- Carries the polyurethane tread of a warehouse robot's drive wheel, Ø160 × 50 outside.
- Datum: the gearbox's output flange face, on the wheel's axis.
- Flange: Ø62, with a Ø28 pilot 5 mm long and six M8 threads on Ø46.
- The tread's middle must lie 8 mm inboard of the flange face, over the gearbox's bearings.
- The arm that holds the gearbox has its face 37.3 mm inboard. Screw heads stand 6 mm proud of it, out to Ø102.
- The tread is moulded onto the hub and must run true to the pilot.
- Load: up to 2.5 kN radial, in a hard stop; 96 N m peak torque.
- The wheel is removed outward, screws first.
- Two per robot, 600 a year.

The tread has to sit back over the gearbox, so the hub is a deep dish. Its rim is Ø145 × 50, which leaves 7.5 mm of tread. The web's seat is 33 mm in from the inner edge, and this puts the tread's middle 8 mm inboard of the flange.

The rim's inner edge then clears the arm by 4.3 mm. The gearbox screw heads reach 1.7 mm into the dish, where the Ø131 bore leaves ample room round their Ø102.

It is turned from 6061-T6. Seat and Ø28 pilot bore are cut in one chucking, so the wheel runs square and true; the same bore can centre the hub in the tread's mould.

The web is 8 mm thick. At peak torque the screw circle carries 96/0.023 = 4.2 kN, about 0.7 kN a screw, which clamping friction can hold. The screw heads lie in the open outer side, so the wheel comes off outward.

The part in CadQuery (millimetres):

```python
"""Wheel hub. z = 0 is the rim's inner edge and z points outward; the gearbox's flange face lies at z = 33."""

import math
import cadquery as cq


def polar(radius, degrees):
    return radius * math.cos(math.radians(degrees)), radius * math.sin(math.radians(degrees))


def bolt_circle(diameter, count, start=0):
    return [polar(diameter / 2, start + 360 * k / count) for k in range(count)]


CLEAR = {3: 3.4, 4: 4.5, 5: 5.5, 6: 6.6, 8: 9}  # ISO 273 clearance holes
WHEEL_W = 50
HUB_D = 145
HUB_BORE = 131
HUB_DISH = 33
HUB_WEB = 8
WHEEL_PILOT = 28
WHEEL_SCREWS = bolt_circle(46, 6)


def half_section(points):
    """Half the section of a turned piece, from points (radius, z)."""
    return cq.Workplane("XZ").polyline(points).close()


HUB_DISH_SIDE = [(HUB_BORE / 2 + 1, 0), (HUB_BORE / 2, 1), (HUB_BORE / 2, HUB_DISH - 3), (HUB_BORE / 2 - 3, HUB_DISH),
                 (WHEEL_PILOT / 2 + 0.5, HUB_DISH), (WHEEL_PILOT / 2, HUB_DISH + 0.5), (WHEEL_PILOT / 2, HUB_DISH + HUB_WEB)]
HUB_OUTER_SIDE = [(HUB_BORE / 2 + 1, WHEEL_W), (HUB_BORE / 2, WHEEL_W - 1), (HUB_BORE / 2, HUB_DISH + HUB_WEB + 3), (HUB_BORE / 2 - 3, HUB_DISH + HUB_WEB)]

result = (
    half_section([(HUB_D / 2, 0), (HUB_D / 2, WHEEL_W), *HUB_OUTER_SIDE, *HUB_DISH_SIDE[::-1]])
    .revolve(360, (0, 0, 0), (0, 1, 0))
    .copyWorkplane(cq.Workplane("XY", origin=(0, 0, WHEEL_W)))
    .pushPoints(WHEEL_SCREWS)
    .hole(CLEAR[8])
)
```
